A drone's battery hangs under a flat tray in the fuselage, and two small radios are stuck on top of it.

From the middle of the tray's front edge, with distances aft:
- Four M3 screws from below enter frame bosses, 20 mm either side of the centre line, at 5.5 and 166.5 mm.
- The pack is 66 mm wide, 145 long and 48 high, weighs 900 g and starts at 13 mm.
- Two straps, 20 mm wide, go round pack and tray at 45 and 135 mm, and must not creep.
- Two upright stops, 3 mm thick with tenons 24 mm wide, stand at 11.5 and 161 mm.
- The next tray begins at 173 mm.
- Hard landings load the pack with 90 N downward; the launch pushes it aft with about 50 N.
- The tray is lifted in through a hatch 69 mm wide.

Ninety newtons hang from two straps between two rows of screws. The front row carries about 45 N, so the front strap's line sees 45 × 39.5 = 1.8 N m. Plywood 3 mm thick and 47 mm wide between the strap notches has a section modulus of 70 mm³, which gives 25 MPa. That suits birch plywood with its face grain along the tray, which bears about 60 MPa, and it is light and takes glue. Across the face grain three plies bear only about 10 MPa and the tray would break, so its length must be laid along the grain when the sheet is cut.

A flat outline with holes is a laser job. The plate is 172 × 50 mm, which leaves 1 mm to the next tray and passes the hatch easily. The notches are 1.5 mm deep and 21 mm long, and keep the straps from walking.

The stops' tenons are glued into slots of 25 × 3.2 mm, so the launch load goes into the edge of the wood and not into a butt joint. The screw holes are 3.4 mm. The outer corners have a 3 mm radius.

The model, in CadQuery:

```python
"""Battery tray."""

import cadquery as cq

FIT = 0.2
PLY = 3
TRAY_WIDTH = 50
TRAY_CORNER = 3
TRAY_SCREW_X = 20
TRAY_SCREW_INSET = 5.5
PAYLOAD_TRAY = (95, 212)
BATTERY_TRAY = (295, 467)
BATTERY_SIZE = (66, 145, 48)
BATTERY_FRONT = 308
STRAPS = (340, 430)
STRAP_WIDTH = 20
STRAP_NOTCH = 1.5
STOP_TENON = 24
BATTERY_PLAY = 1.5


def tray_screws(tray):
    """The payload tray's front lies in guides; the other trays are screwed at both ends."""
    ends = [tray[0] + TRAY_SCREW_INSET] * (tray != PAYLOAD_TRAY) + [tray[1] - TRAY_SCREW_INSET]
    return [(side * TRAY_SCREW_X, y) for y in ends for side in (-1, 1)]


BATTERY_REAR = BATTERY_FRONT + BATTERY_SIZE[1]
BATTERY_STOPS = (BATTERY_FRONT - PLY, BATTERY_REAR + BATTERY_PLAY)  # their front faces
ends = BATTERY_TRAY

front, length = ends[0], ends[1] - ends[0]

windows = (
    cq.Workplane("XY")
    .pushPoints([(0, y + PLY / 2 - front) for y in BATTERY_STOPS])
    .rect(STOP_TENON + 1, PLY + FIT)
    .extrude(PLY)
    .edges("|Z")
    .fillet(FIT)
)
notches = (
    cq.Workplane("XY")
    .pushPoints([(side * TRAY_WIDTH / 2, y - front) for y in STRAPS for side in (-1, 1)])
    .rect(2 * STRAP_NOTCH, STRAP_WIDTH + 1)
    .extrude(PLY)
)

plate = (
    cq.Workplane("XY")
    .box(TRAY_WIDTH, length, PLY, centered=(True, False, False))
    .edges("|Z")
    .fillet(TRAY_CORNER)
    .faces(">Z")
    .workplane(origin=(0, 0, 0))
    .pushPoints([(x, y - front) for x, y in tray_screws(ends)])
    .hole(3.4)
    .cut(windows)
    .cut(notches)
)

result = plate
```
